- Covers the left electronics bay of a small combat robot, and ties the top of its fork mount back to the drive bracket. Pull: up to 100 N forward.
- Datum, mm: x outward from the robot's middle, y rearward; the plate's underside is z 0.
- M3 screws: fork mount at (59.5, 30.5) and (78.5, 30.5); drive bracket at (36.5, 95) and (75.5, 95). The bracket lies over the plate's rear end, with its underside at z 1.8.
- A gearmotor Ø22 lies across at y 52, z −7, from x 25 to 65.
- A safety plug at (73, 76) must be pulled by hand from above.
- A lifting horn passes at x 27.5–43.5, ahead of y 32.
- Free area: x 29.5–84, y 25–101.5, less the rear outer corner beyond a line from (84, 94) to (77, 101), and less a tongue of the fork mount that reaches back to y 28.2; it spans x 64–74 at its root and x 67–71 at its tip.
- Knocks and metal chips. No carbon-fibre sheet in the shop.
- One a year.

The gearmotor's crown stands 4 mm above the plate's underside, so a flat cover can't close over it. The plate becomes a C: a 22 mm wide notch runs in from the inner edge and ends 2.5 mm past the motor. An opening of 18 × 18 mm gives fingers room round the safety plug. Metal chips can fall through that opening, and through the gaps of 2.5 mm and more beside the motor, onto live electronics. The plate can't stop them, so the designer of the electronics is asked to have the circuit boards in the bay lacquered, all but their plug contacts, and every other bare live joint there sleeved, before the robot is powered.

What remains must still carry the pull. The narrowest strip, outside the plug's opening, is 3.5 mm wide. In plain tension, 100 N on a 1.5 mm sheet would put 100 / (3.5 × 1.5) = 19 MPa there. The screws pull beside that strip and bend it as well, so the phenolic laminate has to be tested with the full pull. The laminate also insulates, which matters over live electronics.

It is routed from sheet in one set-up. The holes are 3.4 mm, as the rear screws also pass through the bracket and need some play. In front of the notch the inner edge stands at x 45 or further out, clear of the horn.

CAD program (CadQuery, mm):

```python
"""Left top plate. It lies on the robot's left, at negative X: the brief's x, counted outward, is -X here."""

import cadquery as cq

LEFT = -1
M3_CLEAR = 3.4
PRINT_GAP = 0.3
PLATE_T = 1.5
BAY_X = 84
FRONT_Y = 25
TAB_X = 52.5
MOUNT_POSTS = [(59.5, 30.5), (78.5, 30.5)]
BRACKET_POSTS = [(36.5, 95), (75.5, 95), (36.5, 132.5), (75.5, 135)]
LID_X = 29.5
PLATE_BACK, PLATE_CORNER = 101, 7  # each top plate runs on under its drive bracket, whose two front screws pass through it: so it ties the top of the fork mount back
PIVOT = (67, 49)
PINION = (PIVOT[0] - 15, PIVOT[1] - 20)
ARM_MOTOR = dict(d=22, gearbox=24, length=40, shaft_d=6, shaft_l=20)
ARM_MOTOR_X = -25
SOCKET = (-73, 76)


def rounded(points, height):
    body = cq.Workplane("XY").polyline([p[:2] for p in points]).close().extrude(height)
    for u, v, r in (p for p in points if len(p) == 3):
        body = body.edges(cq.selectors.NearestToPointSelector((u, v, height / 2))).fillet(r)
    return body


def on_side(side, points):
    return [(side * p[0], *p[1:]) for p in points]


def plate_front():
    """The two front ears of a top plate, from the inner edge round to the outer."""
    front = FRONT_Y + 0.5
    return [(TAB_X + 1, front, 5), (64, front, 4), (67, front + 3, 4), (71, front + 3, 4), (74, front, 4), (BAY_X - 0.5, front, 5)]


def plate_rear():
    """The rear end of a top plate, from the outer edge to the inner; the cut corner keeps within the free area."""
    outer, back = BAY_X - 0.5, PLATE_BACK
    return [(outer, back - PLATE_CORNER), (outer - PLATE_CORNER, back), (LID_X + PRINT_GAP, back)]


inner, window = LID_X + PRINT_GAP, [PINION[0] + k * (ARM_MOTOR["d"] / 2) for k in (-1, 1)]
bell_end, (x, y) = ARM_MOTOR["length"] - ARM_MOTOR_X + 2.5, SOCKET

plate = rounded(on_side(LEFT, [*plate_front(), *plate_rear(), (inner, window[1], 2), (bell_end, window[1], 3), (bell_end, window[0], 3),
                               (45, window[0], 2), (45, 35, 2), (TAB_X + 1, 35, 2)]), PLATE_T)
plate = (
    plate.faces(">Z").workplane(origin=(0, 0, PLATE_T))
    .pushPoints(on_side(LEFT, MOUNT_POSTS + BRACKET_POSTS[:2]))
    .hole(M3_CLEAR)
)
plate = plate.cut(rounded([(x - 7, y - 9, 5), (x + 11, y - 9, 5), (x + 11, y + 9, 5), (x - 7, y + 9, 5)], PLATE_T))  # round the safety link

result = plate
```
